Two rubber brush sleeves are pushed onto a roller tube from its ends. Something has to hold them apart in the middle, so that they cannot creep inward and leave the roller's ends bare.

- Tube: 63 mm outside diameter, 344 mm long, with a flange closing each end.
- Sleeves: 164.5 mm long each, 68 mm across at the base.
- The part is slid by hand to the middle of the tube before the sleeves go on.
- The roller's axis runs 52 mm above the pool floor, and drain covers stand up to 10 mm proud.
- It works in chlorinated water and carries only the light end push of the sleeves.
- 12,000 a year.

The sleeves take 329 mm of the 344 mm tube. A ring 14 mm wide leaves 1 mm of play in all, enough for length tolerances.

The bore is 63.5 mm at its tightest, so the ring slides to the middle by hand. The outside is 75 mm. That gives the 68 mm sleeve ends a shoulder and keeps the ring 14.5 mm above the floor, clear of a 10 mm drain cover.

A solid ring would be 5.75 mm thick, slow to cool and prone to sink marks. A groove from one side turns it into a U section with walls of about 2 mm and a 2.5 mm floor. Groove and bore are drafted the same way, so a plain two-part injection mould makes it without slides. Acetal takes up little water, so the sliding fit stays.

The part in FreeCAD (millimetres):

```python
"""Middle ring."""

import FreeCAD as App
import Part
from FreeCAD import Vector

TUBE_D = 63
MIDDLE_D, MIDDLE_W = 75, 14


def turned(points):
    """A profile of (radius, height) turned about the Z axis."""
    corners = [Vector(r, 0, z) for r, z in points]
    face = Part.Face(Part.makePolygon(corners + corners[:1]))
    return face.revolve(Vector(0, 0, 0), Vector(0, 0, 1), 360)


half, bore, outside = MIDDLE_W / 2, TUBE_D / 2 + 0.25, MIDDLE_D / 2
ring = turned([
    (bore, -half),
    (outside - 1, -half),
    (outside, 1 - half),
    (outside - 0.15, half),
    (outside - 2, half),
    (outside - 2.1, 2.5 - half),
    (bore + 2, 2.5 - half),
    (bore + 1.9, half),
    (bore + 0.15, half),
])

result = ring
Part.show(result)
```
